Between a robot's iron base and the connector box bolted to it, dust and splashes must be kept out to IP54. The box's end plate measures 328 × 410 mm; the base has a 184 × 270 mm cable opening in the middle of the joint. Seven M8 screws cross the joint, at ±112 mm across and ±150 and 0 mm in height, with the seventh at -80 and -150 mm. Steel spacer rings, Ø14 and 2 mm thick, sit around the screws and fix the gap. The seal should hold those rings while the box is being fitted. One per robot, 120 a year.

The rings fix the gap at 2 mm, so the seal must be thicker than that and soft. Closed-cell EPDM foam of 3 mm is squeezed by a third. It then follows the painted and machined faces without bending the end plate, and it doesn't soak up water.

The sheet fills the whole 328 × 410 mm face and leaves the cable opening free. That gives a band about 70 mm wide all round, with foam on both sides of every screw.

The screw holes are 13.6 mm, slightly smaller than the rings. Each ring is pressed in and stays there while the box is lifted into place.

A laser cuts the outline, opening and holes from sheet, and no cutting die has to be made for 120 pieces a year.

The part in OpenSCAD (millimetres):

```openscad
// Box gasket.

$fn = 96;
eps = 0.01;

function corners(u, v) = [for (s = [[1, 1], [-1, 1], [-1, -1], [1, -1]]) [s.x * u, s.y * v]];

FOOT_PARTING = 20;
NECK_WINDOW = [184, 270];
BOX_HALF = 167;
BOX_TOP = 436;
BASE_EARTH = [-80, -150];
NECK_HOLES = concat(corners(112, 150), [[112, 0], [-112, 0], BASE_EARTH]);
SHEET = 3;
FOAM = 3;
SPACER_D = 14;  // outer diameter of the steel spacer rings

BOX_BEND = 6;
BOX_INSIDE = [2 * (BOX_HALF - SHEET), BOX_TOP - FOOT_PARTING - 2 * SHEET];
WINDOW_R = 6;

module card(size, r) {
    offset(r = r)
        square([size.x - 2 * r, size.y - 2 * r], center = true);
}

difference() {
    linear_extrude(height = FOAM)
        card(BOX_INSIDE, BOX_BEND);

    for (spot = NECK_HOLES)
        translate([spot.x, spot.y, -eps])
            cylinder(d = SPACER_D - 0.4, h = FOAM + 2 * eps);

    translate([0, 0, -eps])
        linear_extrude(height = FOAM + 2 * eps)
            card(NECK_WINDOW, WINDOW_R);
}
```
